Please design the hold-down for the battery in a mower that gets turned upside down for blade work. The battery weighs 0.8 kg; reckon with jolts of ten times its weight, 80 N, spread over its top.

Measure from the middle of the battery's underside, x to the rear, z up. The battery is 42 mm long in x, 132 mm wide and 70 mm high. A 3 mm foam pad lies on its top and should be squeezed to 2 mm. In front, a screw boss stands at x −30 with its top at z 20.5; behind, another at x 31 with its top at z 8.5. Both are cored for 3.5 mm tapping screws. A circuit board at z 63.5 begins at x 32; it goes in after the battery and its hold-down. The space is dry. We build 4,000 machines a year.

A strip bent over the battery does this with two screws. I laser-cut it from 0.91 mm galvanised sheet and make four right-angle bends. Galvanised steel is enough in a dry space, and 4,000 a year needs no press tool.

The back's underside lies at z 72, which squeezes the pad to 2 mm. The legs clear the battery by 0.3 mm on each side, so they also keep it from sliding forward or back. They end at different heights, because the bosses do. The feet are 15 mm long with 3.9 mm holes.

At 24 mm wide, the back sees at most 80 N × 42.6 mm / 8 = 426 Nmm, even if the corners gave no help. That is about 130 MPa, and the stiff corners lower it. The bends have 1 mm inside radius, and the ends are rounded by 2 mm so that they don't cut leads or fingers.

The model, in CadQuery:

```python
"""Strap, in the mower's coordinates: the middle of the battery's underside lies at x -65, y 0, z 89.5."""

import cadquery as cq

SHELL = 3.5
CLEAR_D = 3.9
STRIP_CORNER = 2
WELL_FLOOR = 84
PACK_X = -65
PACK_L = 42
PACK_H = 70
PAD_SQUEEZED = 2
STRAP_T, STRAP_W, STRAP_BEND, STRAP_FOOT_L, STRAP_FEET = 0.91, 24, 1, 15, [(-95, 110), (-34, 98)]
PACK_Z = WELL_FLOOR + SHELL + PAD_SQUEEZED
STRAP_Z = PACK_Z + PACK_H + PAD_SQUEEZED

(_, front), (_, rear) = STRAP_FEET
x0, x1 = PACK_X - PACK_L / 2 - 0.3, PACK_X + PACK_L / 2 + 0.3

# The corners in x and z, on the side towards the battery and on the side away from it
near = [(x0, front), (x0, STRAP_Z), (x1, STRAP_Z), (x1, rear)]
far = [
    (x0 - STRAP_T, front + STRAP_T),
    (x0 - STRAP_T, STRAP_Z + STRAP_T),
    (x1 + STRAP_T, STRAP_Z + STRAP_T),
    (x1 + STRAP_T, rear + STRAP_T),
]
start = [(x0 - STRAP_FOOT_L, front + STRAP_T), (x0 - STRAP_FOOT_L, front)]
end = [(x1 + STRAP_FOOT_L, rear), (x1 + STRAP_FOOT_L, rear + STRAP_T)]

strap = (
    cq.Workplane("XZ")
    .polyline(start + near + end + far[::-1])
    .close()
    .extrude(STRAP_W / 2, both=True)
)

# Bends: the inside of each has the bend radius, the outside is thicker by the strip
inside = [far[0], near[1], near[2], far[3]]
outside = [near[0], far[1], far[2], near[3]]
for corners, radius in ((inside, STRAP_BEND), (outside, STRAP_BEND + STRAP_T)):
    for x, z in corners:
        strap = strap.edges(cq.selectors.NearestToPointSelector((x, 0, z))).fillet(radius)

# Rounded ends of the feet
strap = strap.faces("<X or >X").edges("|Z").fillet(STRIP_CORNER)

# Screw holes in the feet
holes = (
    cq.Workplane("XY")
    .pushPoints([(x, 0) for x, _ in STRAP_FEET])
    .circle(CLEAR_D / 2)
    .extrude(STRAP_Z)
)

result = strap.cut(holes)
```
